- Moving barrel of a grab's closing cylinder, at 300 bar.
- The piston is 120 mm over its seal and 90 mm high, with 420 mm of stroke.
- Oil reaches both sides of the piston through the hollow rod, so the barrel has no port.
- A gland reaches 80 mm into the top and screws in by an M130 × 2 thread, 48 mm long. Its seal lies below the thread.
- A base plug closes the bottom, with a spigot 119.8 mm across and 20 mm long.
- A crosshead ring, its lower face 442 mm above the barrel's lower end, takes the full 339 kN. A guide ring sits lower, from 233 to 313 mm.
- Bronze guides stand 88 mm either side of the axis.
- The lower end dips into soil at every bite.
- 60 needed yearly.

Length is a sum: 20 for the plug, 90 for the piston, 420 of stroke and 80 for the gland make 610 mm.

The outside is 150 mm, which leaves 13 mm to the guides. The 15 mm wall sees 30 × (75² + 60²) / (75² − 60²) = 137 MPa round the bore at 300 bar. Lengthwise, 339 kN over 6,362 mm² adds 53 MPa. S355 carries both.

The thread leaves a 10 mm wall, but the gland's seal sits below it, so the thread sees no oil pressure. A taper from the 120 mm bore leads that seal in.

At the bottom an outside bevel, half of a 60 degree V, takes the wall down almost to the bore, so the plug can be welded right through.

Cold-drawn tube saves boring from solid. It is skived and threaded, and honed only after both rings are welded on, because their seams draw the bore in.

CAD program (build123d, mm):

```python
"""Barrel."""

from build123d import *

BORE = 120
FULL_STROKE = 420
BARREL_D, BARREL_TOP, BARREL_THREAD, BARREL_THREAD_LENGTH = 150, 872, 130, 48
GLAND_LENGTH = 80
PISTON_H = 90
BASE_SPIGOT = 20
BASE_BEVEL = 8
PISTON_TOP = BARREL_TOP - GLAND_LENGTH - FULL_STROKE
PISTON_Z = PISTON_TOP - PISTON_H
BARREL_Z = PISTON_Z - BASE_SPIGOT
BARREL_LENGTH = BARREL_TOP - BARREL_Z
BARREL = [(BORE + 2, 0), (BARREL_D, BASE_BEVEL), (BARREL_D, BARREL_LENGTH - 1), (BARREL_D - 2, BARREL_LENGTH)], [
    (BORE, 0), (BORE, BARREL_LENGTH - BARREL_THREAD_LENGTH - 10), (BORE + 4, BARREL_LENGTH - BARREL_THREAD_LENGTH - 4),
    (BARREL_THREAD, BARREL_LENGTH - BARREL_THREAD_LENGTH - 4), (BARREL_THREAD, BARREL_LENGTH - 1), (BARREL_THREAD + 2, BARREL_LENGTH)]


def half_section(outside, inside=None):
    """Half the section of a turned piece, ready to revolve about z."""
    inside = inside or [(0, outside[0][1]), (0, outside[-1][1])]
    with BuildSketch(Plane.XZ) as sketch:
        with BuildLine():
            Polyline([(d / 2, z) for d, z in outside + inside[::-1]], close=True)
        make_face()
    return sketch.sketch


with BuildPart() as part:
    revolve(half_section(*BARREL), Axis.Z)

result = part.part
```
